Needed 600 times a year, this gear takes a servo motor's torque, 42 Nm at peak and up to 3,170 rpm, to a 91-tooth spur wheel of module 2.5 whose axis lies 140 mm away. Measured from the motor's mounting face along its shaft, the shaft is 32 mm in diameter and 44 mm long with a 10 × 8 mm key and an M8 end thread, a lip seal for a 60 mm track sits from 5 to 15 mm, and the wheel's teeth run from 65 to 90 mm, in oil. Motor and gear go in together through the fitted seal and a 64 mm hole behind it.

A centre distance of 140 mm at module 2.5 gives 112 teeth in all, so this gear has 21. Their tips measure 57.5 mm, small enough to pass the 60 mm seal. The teeth run from 62 to 92 mm and so cover the wheel with 2 to 3 mm to spare at each end.

One piece carries everything: a 60 mm hub as the seal's track, a 32 mm bore with its keyway, and the teeth. Between hub and teeth a 46 mm neck, 20 mm long, lets the hob run out. The keyway stops 2 mm short of that neck. A 9 mm hole takes a long M8 screw into the shaft's end; a sealing washer under its head keeps the oil out of the bore and away from the motor.

The hub's edge at the neck has a smooth 20° lead-in, 5.5 mm long, down to the 56 mm that a 60 mm seal asks for. A plain 0.4 mm chamfer would come down only to 59.2 mm, and could cut the seal's lip as the gear goes in. The seal's track keeps its full 60 mm from 2.5 to 36.5 mm, well past the seal's end at 15 mm.

Peak tooth force is 42 / 0.02625 = 1.6 kN, about 80 MPa at the tooth root, so wear decides. 16MnCr5 is turned, hobbed and case-hardened; bore, seal track and lead-in are then ground.

The model, in build123d:

```python
"""A1 pinion. z = 0 is the motor's mounting face, and +z runs along its shaft, against the z of Servo's own frame."""

import math
from dataclasses import dataclass
from functools import cache
from build123d import *

CLEAR = {3: 3.4, 4: 4.5, 5: 5.5, 6: 6.6, 8: 9, 10: 11, 12: 13.5, 16: 17.5, 20: 22}  # ISO 273
LEAD_IN = 0.5
SEAL_LEAD, SEAL_ANGLE = 2, 30  # the lead-in that an O-ring or a seal passes
SEAL_FLARE = SEAL_LEAD * math.tan(math.radians(SEAL_ANGLE))
X, Y, Z = Vector(1, 0, 0), Vector(0, 1, 0), Vector(0, 0, 1)


@dataclass(frozen=True)
class Key:
    """Parallel key: how deep it lies in its shaft, and how far the hub's keyway rises over the bore."""
    width: int
    height: int
    length: int
    sunk: float
    rise: float


MAIN_KEY = Key(10, 8, 36, 5, 3.3)


@dataclass(frozen=True)
class Cycloid:
    """Two-stage cycloidal reducer; z runs from the carrier's face toward the motor. Rings are (count, circle, thread);
    notch is the angle at which the case is ordered with a zero notch."""
    body: float
    flange: float
    flange_from: float
    flange_to: float
    length: float
    carrier: float
    bore: float
    case_ring: tuple
    carrier_ring: tuple
    module: float
    sun: int
    planet: int
    cam: float
    throw: float
    pin: float
    kg: float
    notch: float = 0
    pins: int = 40

    @property
    def pin_circle(self):
        return self.carrier + 24

    @property
    def crank_circle(self):
        return self.module * (self.sun + self.planet)

    @property
    def levels(self):
        """Where the discs begin and end, the carrier ends, and the planets begin and end."""
        return [round(share * self.length) for share in (0.26, 0.63, 0.83, 0.85, 0.97)]


@dataclass(frozen=True)
class Servo:
    """Servo motor with an IEC 60072 flange at z = 0; the shaft points to -z and the sockets stand on +y.
    A short one leaves its whole body to the stator, and has its brake under the cap."""
    side: float
    length: float
    cap: float
    foot: float
    spigot: float
    circle: float
    screw: int
    shaft: float
    shaft_length: float
    bearing: tuple
    rating: str
    kg: float
    short: bool = False

    @property
    def body(self):
        return self.length - self.cap

    @property
    def shield(self):
        """Where the wall that holds the rear bearing begins."""
        return self.body - self.bearing[2] - 4

    @property
    def levels(self):
        """Where the stator begins and ends, and the brake begins and ends."""
        brake = self.body if self.short else self.shield - self.side / 6
        return self.foot + 12, min(brake, self.shield) - 6, brake, brake + self.side / 6

    @property
    def tail(self):
        """The face that carries the resolver."""
        return max(self.body, self.levels[3])


A2_GEAR = Cycloid(328, 370, 88, 119, 135, 256, 0, (24, 349, 12), (12, 196, 16), 1.5, 20, 85, 62, 2, 10, 66, -90)
A3_GEAR = Cycloid(245, 284, 85, 103, 115, 184, 0, (16, 265, 10), (12, 140, 12), 1.25, 18, 63, 42, 1.5, 7, 28, 90)
A1_MOTOR = Servo(192, 240, 58, 20, 180, 215, 12, 32, 44, (35, 72, 17), "3.8 kW 18 Nm", 24)
A1_MODULE = 2.5
A1_PINION = 21
PINIONS = {"A1": (A1_MODULE, A1_PINION, 62, 92), "A2": (A2_GEAR.module, A2_GEAR.sun, 72, 90),
           "A3": (A3_GEAR.module, A3_GEAR.sun, 150, 165)}  # module, teeth, and where these begin and end from the motor's flange
PRESSURE_ANGLE, BACKLASH = 20, 0.12


def facing(origin, way, x=None):
    """The plane at origin that looks along way."""
    way = Vector(way)
    return Plane(origin, x_dir=x or (Y if abs(way.X) > 0.99 else X if abs(way.X) < 0.01 else way.cross(Y if abs(way.Y) < 0.01 else Z)), z_dir=way)


def polar(radius, angle, about=(0, 0)):
    return (about[0] + radius * math.cos(math.radians(angle)), about[1] + radius * math.sin(math.radians(angle)))


def grid(across, along, about=(0, 0)):
    return [(about[0] + i * across / 2, about[1] + j * along / 2) for i, j in ((-1, -1), (1, -1), (1, 1), (-1, 1))]


def area(corners):
    return sum(a[0] * b[1] - b[0] * a[1] for a, b in zip(corners, [*corners[1:], corners[0]])) / 2


def outline(corners):
    """Sketch through corners (x, y) or (x, y, radius)."""
    corners = corners if area(corners) > 0 else corners[::-1]
    with BuildSketch() as sketch:
        Polygon(*[c[:2] for c in corners], align=None)
        for radius in dict.fromkeys(c[2] for c in corners if len(c) == 3 and c[2]):
            fillet([v for v in sketch.vertices() if any(c[2:] == (radius,) and math.dist((v.X, v.Y), c[:2]) < 1e-6 for c in corners)], radius)
    return sketch.sketch


def panel(width, height, radius=0, about=(0, 0)):
    return outline([(*c, radius) for c in grid(width, height, about)])


def disc(d, about=(0, 0)):
    with BuildSketch() as sketch:
        with Locations(about):
            Circle(d / 2)
    return sketch.sketch


def broken(profile, edge=LEAD_IN):
    """A turned profile with a chamfer on each square outside corner."""
    profile, out = profile if area(profile) > 0 else profile[::-1], []
    for before, here, after in zip([profile[-1], *profile], profile, [*profile[1:], profile[0]]):
        a, b = Vector(here) - Vector(before), Vector(after) - Vector(here)
        size = min(edge, round(min(a.length, b.length) / 3, 1))
        if here[0] and size and a.normalized().cross(b.normalized()).Z > 0.99:
            out += [tuple(Vector(here) + step.normalized() * size)[:2] for step in (-a, b)]
        else:
            out.append(here)
    return out


def sleeve(bore, outside, start, end):
    return [(bore / 2, start), (outside / 2, start), (outside / 2, end), (bore / 2, end)]


def steps(start, *lengths):
    """Profile along a shaft or bore from z = start; each length is (diameter, z where it ends)."""
    out = []
    for d, end in lengths:
        out += [(d / 2, start), (d / 2, end)]
        start = end
    return out


def turn(profile, on=Plane.XY, mode=Mode.ADD):
    """Revolves (radius, z) corners about the plane's normal."""
    revolve(Plane(on.origin, on.x_dir, -on.y_dir) * outline(profile), Axis(on.origin, on.z_dir), mode=mode)


def pad(sketch, start, end, on=Plane.XY, mode=Mode.ADD, draft=0):
    """Extrudes a sketch between two heights over a plane; with draft it narrows toward the end."""
    way = on.z_dir * math.copysign(1, end - start)
    faces = [f if f.normal_at().dot(way) > 0 else -f for f in (on.offset(start) * sketch).faces()]
    extrude(faces, abs(end - start), dir=way, taper=draft, mode=mode)


@dataclass
class Cut:
    """A milled face, pocket or bore: all above the plane, up to height, inside a sketch or a diameter. A fit has a lead-in at that height."""
    name: str
    on: Plane
    shape: object
    height: float
    fit: bool = False
    under: float = 0  # an undercut, reached past this diameter
    seal: bool = False  # a seal passes its mouth

    @property
    def lead(self):
        """Depth and width of the lead-in."""
        return (SEAL_LEAD, SEAL_FLARE) if self.seal else (LEAD_IN, LEAD_IN)

    def solids(self):
        with BuildPart(mode=Mode.PRIVATE) as room:
            if self.fit:
                r, (deep, wide) = self.shape / 2, self.lead
                turn([(0, 0), (r, 0), (r, self.height - deep), (r + wide, self.height), (0, self.height)])
            else:
                pad(disc(self.shape) if isinstance(self.shape, (int, float)) else self.shape, 0, self.height)
        return [self.on.location * room.part]


def machine(features):
    add([solid for feature in features.values() for solid in feature.solids()], mode=Mode.SUBTRACT)


def under(z):
    return facing((0, 0, z), -Z)


INPUT_SEAL = (60, 80, 10)


def flank(module, teeth, over=0):
    """(radius, half angle) up an involute tooth, from its root to its tip."""
    pitch = module * teeth / 2
    base, root, tip = pitch * math.cos(math.radians(PRESSURE_ANGLE)), pitch - 1.25 * module, pitch + module + over

    def involute(radius):
        angle = math.acos(base / max(radius, base))
        return math.tan(angle) - angle

    start = max(base, root)
    return [(r, math.degrees((math.pi * module / 2 - BACKLASH) / (2 * pitch) + involute(pitch) - involute(r))) for r in sorted({root, start, (start + tip) / 2, tip})]


@cache
def gear(module, teeth):
    """Spur gear with a tooth on +x."""
    side, step = flank(module, teeth), 360 / teeth
    up, down = ([polar(r, way * a) for r, a in side] for way in (-1, 1))
    with BuildLine(mode=Mode.PRIVATE) as tooth:
        for points in (up, down):
            ThreePointArc(*points[-3:])
            if len(points) > 3:
                Line(*points[:2])
        ThreePointArc(up[-1], (side[-1][0], 0), down[-1])
        Line(down[0], polar(side[0][0], step - side[0][1]))
    return all_round(tooth.edges(), teeth)


def all_round(edges, count):
    """The sketch that a tooth or lobe closes when it is repeated about the origin."""
    return Sketch([Face(Wire([edge.rotate(Axis.Z, 360 * k / count) for k in range(count) for edge in edges]))])


PINION_HUB, PINION_BODY, RUN_OUT = (2, 42), 45, 20
HUB_LEAD = (56, 5.5)  # the hub's lead-in of 20 degrees, ground smooth for the seal's lip: diameter at its small end, and length


def pinion_profile(axis):
    module, teeth, start, end = PINIONS[axis]
    body = [(PINION_BODY, start - RUN_OUT)] * (start - RUN_OUT > PINION_HUB[1])
    return [*steps(PINION_HUB[0], (INPUT_SEAL[0], PINION_HUB[1] - HUB_LEAD[1])), (HUB_LEAD[0] / 2, PINION_HUB[1]),
            *steps(PINION_HUB[1], *body, (module * (teeth + 2), end)), *steps(end, (0, A1_MOTOR.shaft_length), (A1_MOTOR.shaft, PINION_HUB[0]))]


def pinion_neck(axis):
    """Diameter and ends of the room in which the hob runs out."""
    module, teeth, start, _ = PINIONS[axis]
    return math.floor(module * (teeth - 2.5)), start - RUN_OUT, start


PINION_CUTS = {"keyway": Cut("keyway", under(40), panel(18, MAIN_KEY.width, 3.3, (13, 0)), 40 - PINION_HUB[0])}  # deeper than the key, for the cutter's round corners
axis = "A1"

module, teeth, start, end = PINIONS[axis]
neck, *span = pinion_neck(axis)
with BuildPart() as pinion:
    turn(broken(pinion_profile(axis)))
    turn(sleeve(neck, INPUT_SEAL[0], *span), mode=Mode.SUBTRACT)
    Hole(CLEAR[8] / 2)
    pad(disc(module * (teeth + 4)) - gear(module, teeth), start, end, mode=Mode.SUBTRACT)
    machine(PINION_CUTS)

result = pinion.part
```
